- Carries a small tracked robot on the lower run of its rubber track; 6,000 a year.
- Turns freely on a fixed 3 mm steel axle.
- Measured from the track's centre plane: the chassis face is 13.5 mm inboard. A 4.6 mm cap, fixed on the axle, begins 2.9 mm outboard and keeps the wheel on.
- The track is 16 mm wide and 2.4 mm thick over its treads. Inside it has two rows of guide lugs, 1.4 mm high, with 4.4 mm between the rows. The wheel must keep it from running off.
- The next wheel's axle is 29 mm away.
- The chassis reaches 4 mm below the axle and must clear the ground by 7 mm.
- Load: up to 4.9 N on one wheel when crossing a sill, plus falls from a desk. Dry rooms, some dust.

Ground clearance sets the smallest wheel: 7 + 4 − 2.4 = 8.6 mm radius. I take 10.5 mm, which gives more than 8 mm of clearance and leaves 8 mm between neighbours.

A 3.6 mm ridge runs between the guide lugs with 0.4 mm on each side. It stands 1.7 mm above the rim, so the band rests on the ridge and the lugs don't touch bottom.

The wheel is an ABS moulding that runs straight on the steel. Its bore is 3.2 mm at the narrowest and opens slightly toward both ends for draft. A long sleeve reaches to 0.2 mm from the chassis. It spaces the wheel and steadies it against tilting over 16 mm of axle. Because of the draft, the load rests only near the narrowest place, under the ridge. I count on 2 mm there: 4.9 / (2 × 3) = 0.8 MPa, still little for ABS, which yields at about 40 MPa. The cap sits in a recess of the hub.

The body is a cup with a 1.1 mm rim and a 1.4 mm floor, closed toward the vehicle. Three 1 mm ribs tie rim to hub against knocks.

CAD program (CadQuery, mm):

```python
"""Road wheel. A cup, closed toward the vehicle, with three ribs."""

import cadquery as cq

DRAFT = 0.6
TRACK_X = 43.5
WHEEL_W, RIDGE_W, RIM_T, WEB_T = 10, 3.6, 1.1, 1.4
ROAD_TREAD_D, ROAD_RIM_D, ROAD_BACK_R, RIB_T = 21, 17.6, 2, 1
SLEEVE_D, SLEEVE_X, HUB_D, HUB_OUT = 5.6, 30.2, 7.2, 5.6
AXLE_BORE = 3.2
CAP_D = 4.6
CAP_X = 46.4
LEAD_IN = 0.3


def section(*points):
    """Half section (radius, height) of a round piece; a third number rounds that corner."""
    corners = [point[:2] for point in points]
    sketch = cq.Sketch().polygon([*corners, corners[0]])
    for x, y, radius in [point for point in points if len(point) == 3]:
        sketch = sketch.vertices(cq.selectors.NearestToPointSelector((x, y, 0))).fillet(radius).reset()
    return sketch


SLEEVE_END = SLEEVE_X - TRACK_X
RIM_DRAFT, ROOT_R = 0.15, 0.5


def tread(tread_d, rim_d):
    """Outside of a wheel, from the top of its ridge to the rim's edge."""
    r, ridge = rim_d / 2, tread_d / 2
    return [(ridge, 0), (ridge - 0.02, RIDGE_W / 2 - 0.2, 0.6), (r, RIDGE_W / 2), (r - RIM_DRAFT, WHEEL_W / 2, 0.4)]


def mirrored(points):
    """The same corners below z = 0, in the opposite order."""
    return [(x, -z, *radius) for x, z, *radius in points[::-1] if z]


def plain_hub(web):
    """Bearing for the 3 mm axle with a recess for the cap, from the outer face of a web at that height round to its inner face."""
    bore, recess, floor = AXLE_BORE / 2, CAP_D / 2 + 0.2, CAP_X - TRACK_X - 0.15
    return [(HUB_D / 2 + 0.1, web + WEB_T / 2, ROOT_R), (HUB_D / 2, HUB_OUT, 0.3), (recess + 0.03, HUB_OUT), (recess, floor), (bore + 0.03, floor), (bore, 0),
            (bore + 0.12, SLEEVE_END + LEAD_IN), (bore + 0.12 + LEAD_IN, SLEEVE_END), (SLEEVE_D / 2 - 0.05, SLEEVE_END), (SLEEVE_D / 2 + 0.1, web - WEB_T / 2, ROOT_R)]


outside, floor, inside = tread(ROAD_TREAD_D, ROAD_RIM_D), WEB_T - WHEEL_W / 2, ROAD_RIM_D / 2 - RIM_T - RIM_DRAFT
profile = section(*outside, (inside, WHEEL_W / 2), (inside - RIM_DRAFT, floor, ROAD_BACK_R - RIM_T), *plain_hub(floor - WEB_T / 2),
                  (outside[-1][0], -WHEEL_W / 2, ROAD_BACK_R), *mirrored(outside[:-1]))
wheel = cq.Workplane("XZ").placeSketch(profile).revolve(360, (0, 0, 0), (0, 1, 0))

# The ribs run down into the web and widen on the way
ribs = (
    cq.Workplane(cq.Plane(origin=(0, 0, RIDGE_W / 2), xDir=(1, 0, 0), normal=(0, 0, -1)))
    .polarArray((HUB_D / 2 + inside) / 2, 0, 360, 3)
    .rect(inside - HUB_D / 2 + 0.6, RIB_T)
    .extrude(RIDGE_W / 2 - floor + 0.2, taper=-DRAFT)
)

result = wheel.union(ribs)
```
